A 35 mm conduit has to cross under a machine frame from the front to a cabinet in the middle, without hanging on the floor. Design what carries it. Take the front beam's front face as zero. That beam's underside runs from 0 to 45, and a second beam's from 1,090 to 1,180, both at the same height, 195 above the floor. The part is welded to these two undersides. The conduit comes in from the front end, nearly level, and leaves upward between the beams at about 975. It weighs some 2 kg over this length and must be laid in after the frame is painted. Keep 120 mm free above the floor for cleaning. Hands will reach in, so no sharp edges. 20 a year.

The conduit goes in late and leaves upward, so I want a channel that is open on top and at both ends: a plain U, 120 wide, 52 high and 1,180 long. Its two rims meet the undersides of both beams along the whole width of each, which gives four places to weld.

Inside it is 116 wide and 50 deep. The 35 mm conduit passes under the beams with 15 mm to spare, and there is width for it to bend sideways on its way out. The underside ends 195 - 52 = 143 above the floor.

I use 2 mm DC01, laser-cut and bent twice with a 2 mm inside radius. The 52 mm sides stand on edge as beams over the free 1,045, which is ample for 2 kg. The cut edges get a 0.3 mm break by hand on the flat blank, before bending. It is powder-coated with the frame after welding.

The part in build123d (millimetres):

```python
"""Trough."""

from build123d import *

WALL_T = 2
ROBOT_Y, ROBOT_BEAMS = 1340, 320  # the first less half the second is the trough's length, 1,180
EDGE_BREAK = 0.3  # on the cut edges that a hand meets
TROUGH_W = 120
TROUGH_H = 52
Y = Vector(0, 1, 0)
Z = Vector(0, 0, 1)


def folded(points, thickness, plane=Plane.XY, tight=1):
    """The section of a bent sheet, on the left of the line through points; the inside radius is tight thicknesses."""
    points = [Vector(p) for p in points]
    ways = [(b - a).normalized() for a, b in zip(points, points[1:])]
    sides = [Z.cross(way) for way in ways]
    mitres = [sides[0], *((a + b) / (1 + a.dot(b)) for a, b in zip(sides, sides[1:])), sides[-1]]
    other = [p + m * thickness for p, m in zip(points, mitres)]
    face = Face(Wire.make_polygon(points + other[::-1]))
    for p, q, a, b in zip(points[1:], other[1:], ways, ways[1:]):
        for corner, radius in zip((q, p) if a.cross(b).Z > 0 else (p, q), (tight * thickness, (tight + 1) * thickness)):
            face = face.fillet_2d(radius, [face.vertices().sort_by_distance(corner)[0]])
    return face.moved(plane.location)


def break_edges(sheet, thickness, edge):
    """Chamfers the outline and the windows of the sheet that is being built, on both sides; without edge, it stays as the laser leaves it."""
    if edge:
        sides = sheet.faces().filter_by(lambda face: 2 * face.area > thickness * sum(e.length for e in face.edges()))
        borders = [e for face in sides for e in face.edges()]
        chamfer([e for e in borders if borders.count(e) == 1 and not e.is_closed], edge)


CROSS_YS = (ROBOT_Y - ROBOT_BEAMS / 2, ROBOT_Y + ROBOT_BEAMS / 2)
edge = EDGE_BREAK

with BuildPart() as trough:
    extrude(folded([(-TROUGH_W / 2, 0), (-TROUGH_W / 2, -TROUGH_H), (TROUGH_W / 2, -TROUGH_H), (TROUGH_W / 2, 0)], WALL_T, Plane.XZ), amount=CROSS_YS[0], dir=Y)
    break_edges(trough, WALL_T, edge)

result = trough.part
```
